This is the upper half of a shielded plug housing, and the part people grip to unplug it. Measure x from the nose's centre, y back from the switch panel, z up from the plug's underside.

The lower half meets it at z 8.5, and at z 15.2 right of x 17.6 ahead of y 27. M2 screws join them at (±12.5, 50) and (21.6, 12.9) from above, (−20.8, 12.9) from below.

A sliding M3 lock screw runs at x 26.6, z 18. Its 6.5 mm collar presses forward at y 27.2 with 400 N. A second, at x −25.4, z 5.9, runs in the lower half and needs shutting in. The top edge must bear on the panel at z 24, from x −20 to 30.

Keep a panel vent clear: 27 × 8 mm, centred at z 16.9. An identical plug sits 52 mm to either side. The 9.6 mm cable ferrule lies at z 7.75, y 43 to 53. The boot's 11.4 mm neck passes the rear wall at the same height, y 56.8 to 58. The two halves also clamp the nose, a steel shell 34.4 × 5.2 mm on a plastic insulator, centred at z 5.9; their flanges, 35.4 × 8 mm, together fill y 3.7 to 5.7. Six pips on the insulator's back reach y 6, and ribs in the two halves must crush them by 0.1 mm to hold the nose. Hot-melt round the wire joints, 27 × 4.6 mm, lies behind it at z 5.9, y 17.5 to 27.5. We need 200,000 a year, for dry rooms.

A standing 400 N load and the need to shield point to metal, and the yearly number to die casting: zinc, plated with copper and nickel, with 1.2 mm general walls.

The high lock screw lies above the seam, so its collar seat and both its slots are in this casting, open downward. Tongues reach down on the other side to shut the low screw's slots.

The top lip has to cross the vent, so it runs along a bridge with a window of at least 30 × 9 mm. One slide forms the window and the front recess together. The left block stops at z 11, to pass under the neighbour's high block.

Behind the vent the deck drops to z 11.6, then rises to a neck at z 15.5 over the cable. Four ribs, 0.5 mm high, give fingers a hold there. Along the wiring, a tongue 1.2 mm deep laps behind the seam, so there is no straight gap through the shield.

The model, in CadQuery:

```python
"""Cover."""

import cadquery as cq
from math import atan2, cos, radians, sin, tan

HALF, LEFT, RIGHT, TAIL_HALF = 20.25, -28.75, 30.25, 10
RIM_Y, FACE_Y, BRIDGE_Y, GUSSET_Y, BLOCK_Y, NECK_Y, LENGTH = 1.2, 2.5, 6.2, 9.5, 27, 34.4, 58
SEAM, LOW_TOP, DECK, HIGH_UNDER, HIGH_SEAM, NECK_TOP, HEIGHT = 8.5, 11, 11.6, 13, 15.2, 15.5, 24
WALL, GAP, OVERRUN, DRAFT, CORE_DRAFT = 1.2, 0.1, 0.5, 1, 2
FIT, SLIP, THRUST = 0.2, 0.05, 3  # room beside cast faces and in their seats, and the walls in front of the thumbscrews' collars
LAP, LAP_T = 1.2, 0.9  # the cover's tongue behind the seam
ROOT_R, EDGE_R, CORNER_R, RECESS_R = 0.3, 0.4, 0.8, 2
ROOF = HEIGHT - WALL
CEILING = DECK - WALL
INSIDE_Y = FACE_Y + WALL
STEP_X, STEP_Z, TOWER_X = 17.6, 16.3, 18.6
FIN_FOOT_Y, FIN_TOP_Y, GUSSET_W, BEVEL, NECK_SLOPE = 30.7, 28, 1.5, 3, 30
WINDOW_W, WINDOW_H, WINDOW_Z, WINDOW_R = 30.8, 9.7, 16.9, 1.5
PANEL_W, PANEL_L, PANEL_Y, PANEL_R, PANEL_DEPTH = 21, 12, 25.5, 1.5, 0.25
GRIPS, GRIP_PITCH, GRIP_Y, GRIP_L, GRIP_W, GRIP_H = 4, 3.9, 45.3, 15.5, 2, 0.5
EAR_X, EAR_Y, EAR_D, EAR_SEAT, POST_Y, BULGE_D = 12.5, 50, 5.8, 10.5, 12.9, 8
EARS, HIGH_POST, LOW_POST = [(-EAR_X, EAR_Y), (EAR_X, EAR_Y)], (21.6, POST_Y), (-20.8, POST_Y)
POST_D, SOCKET_D, HEAD_SINK, POST_SINK = 4.2, 7, 1.7, 3.1
SCREW_D, SCREW_L, SCREW_CLEAR, SCREW_RECESS = 2, 6, 2.4, 4.4
TAP_DRILL, TAP_DEPTH, DRILL_DEPTH = 1.6, 5.3, 6
COVER_SEATS = [(ear, EAR_SEAT) for ear in EARS] + [(HIGH_POST, HEIGHT - HEAD_SINK)]
NOSE_W = 34.4
NOSE_H = 5.2
NOSE_R = 1.7
NOSE_SLANT = 25
NOSE_Z = SEAM - NOSE_H / 2
FLANGE_W = 35.4
FLANGE_H = 8
DRAW_R = 0.6
BACK_Y = 5.7
NOSE_ROOM = 0.15  # all round the plated shell, which the insulator swells, so that the castings shut on each other
PIP_Z = 3.2
PIP_H = 0.3
CRUSH = 0.1
RIB_Y = BACK_Y + PIP_H - CRUSH
POT_W = 27
POT_H = 4.6
POT_RIB_Y = 22
LOW_X, HIGH_X, HIGH_Z = -25.4, 26.6, 18
THREAD_D = 3
WAIST_D = 3
PLAY = 0.3
SEAT_D, SEAT_Y = 6, BLOCK_Y + FIT  # the collar's square seat, on one casting only
THRUST_Y = BLOCK_Y - THRUST
SCREW_SLOTS = [(THREAD_D + PLAY, FACE_Y, WALL), (WAIST_D + FIT, THRUST_Y, THRUST - FIT)]  # the front slot guides, the rear one keeps
CABLE_D, CABLE_Z = 9, NECK_TOP / 2
BOOT_NECK_D = 11.4
CORE_D = 7
FERRULE_AF = 9.6
FERRULE_Y = 43
FERRULE_L = 10
SADDLE_T, BITE = 1.8, 0.05  # the ears' screws draw each casting's saddle into a flat of the ferrule
FERRULE_ROOM = 0.4  # the ferrule lies against its rear stop, and its sawn and crimped length varies toward the front one
FRONT_STOP_Y, STOP_Y = FERRULE_Y - FERRULE_ROOM - WALL, FERRULE_Y + FERRULE_L
CABLE_RIBS = [(FRONT_STOP_Y, FRONT_STOP_Y + WALL), (EAR_Y - SADDLE_T / 2, EAR_Y + SADDLE_T / 2), (STOP_Y, STOP_Y + WALL)]


def run(height, angle=DRAFT):
    """How far a drafted face moves sideways over a height."""
    return height * tan(radians(angle))


def flank(y, inset=0):
    """Half width of the tapered part of the housing."""
    return HALF - (HALF - TAIL_HALF) * (y - BLOCK_Y) / (LENGTH - BLOCK_Y) - inset


def box(x0, x1, y0, y1):
    return [(x0, y0), (x1, y0), (x1, y1), (x0, y1)]


def grown(plan, by):
    """A counter-clockwise plan with its sides moved out. Rounded corners keep their centres."""
    corners = []
    for (x0, y0, *_), (x, y, *radius), (x1, y1, *_) in zip(plan[-1:] + plan[:-1], plan, plan[1:] + plan[:1]):
        a, b = atan2(y - y0, x - x0), atan2(y1 - y, x1 - x)
        reach = by / cos((b - a) / 2)
        corners.append((x + reach * sin((a + b) / 2), y - reach * cos((a + b) / 2), *[r + by if r else 0 for r in radius]))
    return corners


def outline(points):
    """A polygon; a third number rounds that corner."""
    sketch = cq.Sketch().polygon([p[:2] for p in points + points[:1]])
    for x, y, *radius in points:
        if any(radius):
            sketch = sketch.vertices(cq.selectors.NearestToPointSelector((x, y, 0))).fillet(radius[0]).reset()
    return sketch


def rounded(width, height, radius):
    return cq.Sketch().rect(width, height).vertices().fillet(radius).reset()


def half_space(origin, normal):
    """All that lies on the normal's side of a plane along x."""
    return cq.Workplane(cq.Plane(origin, (1, 0, 0), normal)).rect(4 * LENGTH, 4 * LENGTH).extrude(4 * LENGTH)


def upright(plan, z0, z1, lean=0, at=SEAM):
    """A block on a plan that is true at the height `at`. Its sides lean in as they rise, or out if lean is negative."""
    wide, height = (z0, z1 - z0) if lean >= 0 else (z1, z0 - z1)
    return (
        cq.Workplane("XY", origin=(0, 0, wide))
        .placeSketch(outline(grown(plan, run(at - wide, lean))))
        .extrude(height, taper=abs(lean))
    )


def lengthwise(section, y0, y1):
    """A section in x and z, run from y0 to y1."""
    return cq.Workplane("XZ", origin=(0, y0, 0)).placeSketch(outline(section)).extrude(y0 - y1)


def notch(x, z, width, y, wall=WALL, drop=5):
    """A round-topped slot through the wall that begins at y, open downward."""
    half, mouth = width / 2, width / 2 + run(drop, CORE_DRAFT)
    y0, y1 = y - OVERRUN, y + wall + OVERRUN
    bore = cq.Workplane("XZ", origin=(x, y0, z)).circle(half).extrude(y0 - y1)
    return bore.union(lengthwise([(x - mouth, z - drop), (x + mouth, z - drop), (x + half, z), (x - half, z)], y0, y1))


def housing(back):
    """The low block, and the body that tapers behind it."""
    block = upright([(LEFT, -1), (HALF / 2, -1), (HALF / 2, BLOCK_Y), (LEFT, BLOCK_Y, CORNER_R)], SEAM, HEIGHT, DRAFT)
    inner_y = BLOCK_Y - 7  # the left flank starts inside the block
    body = upright([(0, -1), (HALF, -1), (HALF, BLOCK_Y), (flank(back), back), (-flank(back), back), (-flank(inner_y), inner_y)],
                   SEAM, HEIGHT, DRAFT)
    return block.union(body)


def room_plan(inset):
    right = [(HALF - inset, FACE_Y + inset, CORNER_R), (HALF - inset, BLOCK_Y, 0), (flank(LENGTH, inset), LENGTH, 0)]
    return right + [(-x, y, r) for x, y, r in right[::-1]]


def trough_plan(x0, x1):
    return [(*corner, CORNER_R) for corner in box(x0, x1, INSIDE_Y, THRUST_Y)]


def step():
    """The base's right side, where the seam steps up to the high block. The cover bears on its flank, its top and its back."""
    return lengthwise([(STEP_X, SEAM), (HALF, SEAM), (HALF + run(HIGH_UNDER - SEAM), HIGH_UNDER, WALL), (RIGHT, HIGH_UNDER),
                       (RIGHT - run(HIGH_SEAM - HIGH_UNDER), HIGH_SEAM), (STEP_X + run(HIGH_SEAM - SEAM, CORE_DRAFT), HIGH_SEAM, CORNER_R)],
                      -1, BLOCK_Y + 1).cut(half_space((0, BLOCK_Y, SEAM), (0, 1, run(1))))


def boss(at, d, end, root, angle=CORE_DRAFT):
    """A round boss, d across at its free end, with draft toward its root."""
    height = abs(root - end)
    cone = cq.Solid.makeCone(d / 2, d / 2 + run(height, angle), height, cq.Vector(*at, end), cq.Vector(0, 0, root - end))
    return cq.Workplane(obj=cone)


def collar_seat(x, z, seam):
    """A U-shaped pad without draft, from round a thumbscrew to the seam."""
    half = SEAT_D / 2
    foot = z + half
    return lengthwise([(x - half, seam), (x - half, foot, half - GAP), (x + half, foot, half - GAP), (x + half, seam)], BLOCK_Y - WALL, SEAT_Y)


def slot_tongues(x, z, seam):
    """They reach across the seam and shut a thumbscrew's two slots in the other casting."""
    return [upright(box(x - slot / 2 + GAP, x + slot / 2 - GAP, y, y + wall), z + slot / 2, seam, -DRAFT, seam) for slot, y, wall in SCREW_SLOTS]


def screw_hole(at, seat):
    """A cored hole, and a recess for the head."""
    hole = cq.Workplane("XY", origin=(*at, seat)).circle(SCREW_CLEAR / 2).extrude(SCREW_L / 2, both=True)
    return hole.union(boss(at, SCREW_RECESS, seat, seat + SCREW_L, 3))


def nose_section(grow=0):
    """The D of the nose, about its own middle."""
    top, foot, half = NOSE_W / 2, NOSE_W / 2 - run(NOSE_H, NOSE_SLANT), NOSE_H / 2
    return outline(grown([(-foot, -half, NOSE_R), (foot, -half, NOSE_R), (top, half, NOSE_R), (-top, half, NOSE_R)], grow))


def nose_seat():
    """The seat of the shell's sleeve, root radius and flange."""
    plane = cq.Workplane("XZ", origin=(0, INSIDE_Y, NOSE_Z))
    sleeve = plane.placeSketch(nose_section(NOSE_ROOM)).extrude(WALL + OVERRUN)
    root = plane.placeSketch(nose_section(DRAW_R + NOSE_ROOM)).extrude(DRAW_R, taper=45)
    flange = plane.placeSketch(rounded(FLANGE_W + 2 * FIT, FLANGE_H + 2 * FIT, CORNER_R)).extrude(-WALL - FIT)
    return sleeve.union(root).union(flange)


def cable_seats():
    """The ferrule's saddle and two square stops, and the boot's seat."""
    corner = (FERRULE_AF / 2 + SLIP) / cos(radians(30))
    saddle = [(corner, CABLE_Z - 1, 0), (corner, CABLE_Z, 0), (corner / 2, CABLE_Z + FERRULE_AF / 2 - BITE, CORNER_R)]
    return [lengthwise(saddle + [(-x, z, r) for x, z, r in saddle[::-1]], FRONT_STOP_Y + WALL, STOP_Y),
            *[notch(0, CABLE_Z, d, y, drop=1) for d, y in ((CORE_D + FIT, FRONT_STOP_Y), (CABLE_D, STOP_Y), (BOOT_NECK_D, LENGTH - WALL))]]


def neck(inset, lean):
    """The raised, bevelled neck of the cover, or with an inset the room inside it."""
    front, back = NECK_Y - 2, LENGTH - inset
    plan = [(-flank(front, inset), front), (flank(front, inset), front), (flank(back, inset), back), (-flank(back, inset), back)]
    return (
        upright(plan, SEAM, NECK_TOP - inset, lean)
        .faces(">Z").edges("not |X").chamfer(BEVEL - inset / 2)
        .cut(half_space((0, NECK_Y + inset, DECK - inset / 2), (0, -1, run(1, NECK_SLOPE))))
        .edges("not <Z").fillet(CORNER_R)
    )


def bridge():
    return upright(box(-HALF, HALF - 1, -1, BRIDGE_Y), DECK, HEIGHT, DRAFT, DECK)


def window():
    return (
        cq.Workplane("XZ", origin=(0, FACE_Y, WINDOW_Z))
        .placeSketch(rounded(WINDOW_W, WINDOW_H, WINDOW_R))
        .extrude(FACE_Y - BRIDGE_Y - GAP, taper=3)
    )


def cover_room():
    """The room under deck and neck. Round the wiring it is narrower than the tub by the lap's tongue."""
    narrow = upright(room_plan(WALL + LAP_T), SEAM - LAP, HEIGHT, CORE_DRAFT)
    hollow = neck(WALL, CORE_DRAFT)
    return (
        narrow.intersect(upright(box(LEFT, RIGHT, 0, FRONT_STOP_Y), SEAM - LAP, CEILING))
        .union(narrow.intersect(hollow))
        .union(hollow.cut(half_space((0, FRONT_STOP_Y + WALL / 2, 0), (0, -1, 0))))
    )


def cover_casting():
    # low block, deck, and the stepped wall of the high block, which ends in a fin
    cover = (
        housing(NECK_Y + 3)
        .cut(lengthwise([(LEFT - 1, LOW_TOP), (-HALF, LOW_TOP), (-HALF, DECK), (STEP_X - run(STEP_Z - DECK), DECK, EDGE_R), (STEP_X, STEP_Z, EDGE_R),
                         (TOWER_X, STEP_Z, EDGE_R), (TOWER_X + run(HEIGHT - STEP_Z), HEIGHT), (LEFT - 1, HEIGHT)], -2, LENGTH))
        .cut(cq.Workplane("YZ")
             .placeSketch(outline([(FIN_FOOT_Y, DECK), (LENGTH, DECK), (LENGTH, HEIGHT), (FIN_TOP_Y, HEIGHT)]))
             .extrude(HALF))
    )
    cover = cover.edges(cq.selectors.BoxSelector((LEFT - 1, 0, LOW_TOP - 0.01), (-HALF - 1, BLOCK_Y + 1, LOW_TOP + 0.01))).fillet(EDGE_R)
    cover = cover.union(neck(0, DRAFT))

    # bridge and its gusset, high block, screw bosses
    gusset = (
        upright(box(-HALF, GUSSET_W - HALF, FACE_Y, GUSSET_Y), DECK, HEIGHT, DRAFT, DECK)
        .cut(half_space((0, GUSSET_Y, DECK), (0, HEIGHT - DECK, GUSSET_Y - BRIDGE_Y + 0.5)))
    )
    high_block = upright([(HALF - 1, -1), (RIGHT, -1), (RIGHT, BLOCK_Y, EDGE_R), (HALF - 1, BLOCK_Y)], HIGH_SEAM, HEIGHT, DRAFT, HIGH_UNDER)
    bulge = boss(HIGH_POST, BULGE_D, HEIGHT, DECK, DRAFT).cut(upright(box(HALF - WALL / 2, RIGHT, 0, BLOCK_Y), 0, HEIGHT + 1))
    ears = cq.Workplane("XY", origin=(0, 0, SEAM)).pushPoints(EARS).circle(EAR_D / 2).extrude(DECK - SEAM, taper=DRAFT)
    cover = cover.union(bridge()).union(gusset).union(high_block).union(bulge).union(ears)

    # the seam: it follows the base's step, and a tongue laps it on both sides of the wiring
    inside = upright(room_plan(WALL + GAP), SEAM - LAP, HEIGHT, -CORE_DRAFT)
    tongue = (
        inside.intersect(upright(box(LEFT, RIGHT, RIB_Y + WALL + FIT, FRONT_STOP_Y - FIT), SEAM - LAP, SEAM))
        .cut(boss(LOW_POST, SOCKET_D + FIT, SEAM, WALL))
    )
    cover = cover.cut(step().cut(inside)).union(tongue)

    # rooms, with the ribs that bear on insulator, potting and ferrule
    high_trough = upright(trough_plan(HALF, RIGHT - WALL), HIGH_SEAM, ROOF, CORE_DRAFT, HIGH_SEAM).faces(">Z").edges().fillet(ROOT_R)
    cover = (
        cover.cut(cover_room())
        .cut(upright(trough_plan(LEFT + WALL, -HALF), SEAM, LOW_TOP - WALL))
        .cut(high_trough)
        .union(upright(box(WALL + FIT - HALF, HALF - WALL - FIT, RIB_Y, RIB_Y + WALL), SEAM, CEILING, -DRAFT, NOSE_Z + PIP_Z))
        .union(upright(box(-POT_W / 2, POT_W / 2, POT_RIB_Y, POT_RIB_Y + WALL), NOSE_Z + POT_H / 2, CEILING, -CORE_DRAFT))
    )
    cover = cover.edges(cq.selectors.BoxSelector((-POT_W / 2 - 0.5, POT_RIB_Y - 0.5, CEILING - 0.01),
                                                 (POT_W / 2 + 0.5, POT_RIB_Y + WALL + 0.5, CEILING + 0.01))).fillet(ROOT_R)
    inner = neck(WALL / 2, DRAFT)
    for span in CABLE_RIBS:
        cover = cover.union(upright(box(-HALF, HALF, *span), SEAM, NECK_TOP, -CORE_DRAFT).intersect(inner))
    for seat in [nose_seat(), *cable_seats()]:
        cover = cover.cut(seat)

    # the ears' inner sides, post for the screw in the low block, and socket for the base's post in the high block
    for ear in EARS:
        cover = cover.union(boss(ear, EAR_D, SEAM, NECK_TOP).intersect(inner))
    cover = (
        cover.union(boss(LOW_POST, SOCKET_D, SEAM, CEILING))
        .union(boss(LOW_POST, POST_D, POST_SINK, SEAM))
        .union(boss(HIGH_POST, EAR_D, HEIGHT - POST_SINK, ROOF))
        .cut(boss(HIGH_POST, POST_D + FIT, HEIGHT - POST_SINK, HIGH_SEAM))
    )
    for at, seat in COVER_SEATS:
        cover = cover.cut(screw_hole(at, seat))

    # the high thumbscrew's seat and slots, and the tongues that shut the low one's
    for pad in [collar_seat(HIGH_X, HIGH_Z, HIGH_SEAM), *slot_tongues(LOW_X, NOSE_Z, SEAM)]:
        cover = cover.union(pad)
    for slot in SCREW_SLOTS:
        cover = cover.cut(notch(HIGH_X, HIGH_Z, *slot))

    # front recess, side rims, top lip and window
    cover = (
        cover.cut(lengthwise([(LEFT + WALL, 0), (LEFT + WALL, LOW_TOP - WALL), (WALL - HALF, LOW_TOP - WALL, RECESS_R),
                              (WALL - HALF + run(ROOF - DECK), ROOF, EDGE_R), (RIGHT - WALL, ROOF), (RIGHT - WALL, 0)], -2, FACE_Y))
        .cut(upright(box(LEFT - 1, RIGHT + 1, -2, RIM_Y), 0, ROOF))
        .cut(window())
        .cut(half_space((0, 0, 0), (0, -1, 0)))
    )

    # label panel and grip ribs
    panel = cq.Workplane("XY", origin=(0, PANEL_Y, DECK)).placeSketch(rounded(PANEL_W, PANEL_L, PANEL_R)).extrude(-PANEL_DEPTH)
    grips = (
        cq.Workplane("XY", origin=(0, GRIP_Y, NECK_TOP))
        .rarray(1, GRIP_PITCH, 1, GRIPS)
        .slot2D(GRIP_L, GRIP_W)
        .extrude(GRIP_H)
        .faces(">Z").edges().fillet(EDGE_R)
    )
    return cover.cut(panel).union(grips)


def tapped(casting, at, z):
    """A tapped hole that goes up from z."""
    mouth = cq.Workplane("XY", origin=(*at, z))
    return casting.cut(mouth.circle(SCREW_D / 2).extrude(TAP_DEPTH)).cut(mouth.circle(TAP_DRILL / 2).extrude(DRILL_DEPTH))


result = tapped(cover_casting(), LOW_POST, POST_SINK)
```
